Background: a model boat's motor unit hangs between two supports, one each side. The unit is lined up with its shaft by hand and then locked.

What the support must do:
- stand on a flat plywood tray and take one M3 screw from above, 27 mm from the boat's centre line;
- meet a vertical face of the motor unit 37 mm from the centre line, and take its M3 screw there, 26.7 mm above the tray and straight outboard of the first screw;
- let the unit move 2.5 mm up or down and 1.75 mm any way in plan, and tilt about the upper screw, before both screws are tightened;
- carry 15 N vertically in hard landings without shifting;
- resist damp.

A boat needs two, so 3,000 a year.

All the adjustment can come from holes in one simple angle, laser-cut and bent once from 2 mm 5052-H32 aluminium, which stands the damp bare.

The foot has a 6.5 mm hole for its 3 mm screw, which gives 1.75 mm every way in plan. A wide washer has to bridge it. The upright has a slot 3.4 mm wide that lets its screw travel 2.5 mm up and down. The unit tilts on that same screw, so no third adjustment is needed.

The upright's inner face stands 10 mm outboard of the foot's hole, which brings it to 37 mm. The strip is 12 mm wide. With 15 N at 11 mm from the foot's screw, the weakest section, beside the hole, is 5.5 × 2 mm. It sees 165 / 3.67 = 45 MPa, about a quarter of the alloy's yield.

The shape is symmetrical fore and aft, so the same piece, turned round, serves both sides.

CAD program (FreeCAD, mm):

```python
"""Mount bracket. The origin is the centre of the foot's hole, at the tray, 27 mm from the boat's centre line; y points outboard and z up."""

import math

import FreeCAD as App
import Part
from FreeCAD import Vector

ROOF_Z = 33.2
SHAFT_ANGLE = 8                       # the input shaft rises forward
PIVOT_X, PROP_Z = -9, 9               # where the shaft's line starts: x from the boat's transom, z from its keels
PLATE_AT, PLATE, PLATE_BEND_R = 151, 2, 2
EAR_Y = 37
EAR_UP = 31.5
EAR_HOLE = 12
MOUNT_WIDTH, MOUNT_RISE, FOOT_Y, FOOT_HOLE = 12, 2.5, 27, 6.5
TRAY = 3
TRAY_Z = ROOF_Z + TRAY
JOINT = Vector(PIVOT_X, 0, PROP_Z)
SHAFT_WAY = App.Rotation(Vector(0, 1, 0), -SHAFT_ANGLE).multVec(Vector(1, 0, 0))
SHAFT_UP = App.Rotation(Vector(0, 1, 0), -SHAFT_ANGLE).multVec(Vector(0, 0, 1))


def on_shaft(along, up=0, across=0):
    """A place on the input shaft: along runs forward on it, up toward the motor."""
    return JOINT + SHAFT_WAY * along + SHAFT_UP * up + Vector(0, across, 0)


EAR = on_shaft(PLATE_AT + EAR_HOLE, EAR_UP)                # on the axis of the upper screws, from the boat's transom and keels


def knee(x, y, width):
    """A square bend in the 2 mm sheet, which begins at y and turns up from z = 0; it is width long about x."""
    x0 = x - width / 2
    z = PLATE + PLATE_BEND_R
    outer, inner = PLATE + PLATE_BEND_R, PLATE_BEND_R
    c = math.sqrt(0.5)
    profile = Part.Wire([
        Part.Arc(Vector(x0, y, z - outer), Vector(x0, y + outer * c, z - outer * c), Vector(x0, y + outer, z)).toShape(),
        Part.LineSegment(Vector(x0, y + outer, z), Vector(x0, y + inner, z)).toShape(),
        Part.Arc(Vector(x0, y + inner, z), Vector(x0, y + inner * c, z - inner * c), Vector(x0, y, z - inner)).toShape(),
        Part.LineSegment(Vector(x0, y, z - inner), Vector(x0, y, z - outer)).toShape(),
    ])
    return Part.Face(profile).extrude(Vector(width, 0, 0))


MOUNT_KNEE = EAR_Y - FOOT_Y - PLATE_BEND_R                 # from the foot's hole to the bend
MOUNT_RUN = EAR.z - TRAY_Z - PLATE - PLATE_BEND_R          # from the bend to the middle of the slot


def mount_foot():
    r = MOUNT_WIDTH / 2
    outline = Part.Wire([
        Part.LineSegment(Vector(-r, MOUNT_KNEE, 0), Vector(-r, 0, 0)).toShape(),
        Part.Arc(Vector(-r, 0, 0), Vector(0, -r, 0), Vector(r, 0, 0)).toShape(),
        Part.LineSegment(Vector(r, 0, 0), Vector(r, MOUNT_KNEE, 0)).toShape(),
        Part.LineSegment(Vector(r, MOUNT_KNEE, 0), Vector(-r, MOUNT_KNEE, 0)).toShape(),
    ])
    foot = Part.Face(outline).extrude(Vector(0, 0, PLATE))
    return foot.cut(Part.makeCylinder(FOOT_HOLE / 2, PLATE))


def mount_upright():
    """The bracket's upright, from the end of its bend."""
    y = EAR_Y - FOOT_Y + PLATE
    r = MOUNT_WIDTH / 2
    bottom = PLATE + PLATE_BEND_R
    top = bottom + MOUNT_RUN + MOUNT_RISE
    outline = Part.Wire([
        Part.LineSegment(Vector(-r, y, bottom), Vector(r, y, bottom)).toShape(),
        Part.LineSegment(Vector(r, y, bottom), Vector(r, y, top)).toShape(),
        Part.Arc(Vector(r, y, top), Vector(0, y, top + r), Vector(-r, y, top)).toShape(),
        Part.LineSegment(Vector(-r, y, top), Vector(-r, y, bottom)).toShape(),
    ])
    s = 3.4 / 2
    low = top - 2 * MOUNT_RISE
    slot = Part.Wire([
        Part.LineSegment(Vector(s, y, low), Vector(s, y, top)).toShape(),
        Part.Arc(Vector(s, y, top), Vector(0, y, top + s), Vector(-s, y, top)).toShape(),
        Part.LineSegment(Vector(-s, y, top), Vector(-s, y, low)).toShape(),
        Part.Arc(Vector(-s, y, low), Vector(0, y, low - s), Vector(s, y, low)).toShape(),
    ])
    inward = Vector(0, -PLATE, 0)
    return Part.Face(outline).extrude(inward).cut(Part.Face(slot).extrude(inward))


bracket = mount_foot().multiFuse([knee(0, MOUNT_KNEE, MOUNT_WIDTH), mount_upright()])

result = bracket.removeSplitter()
Part.show(result)
```
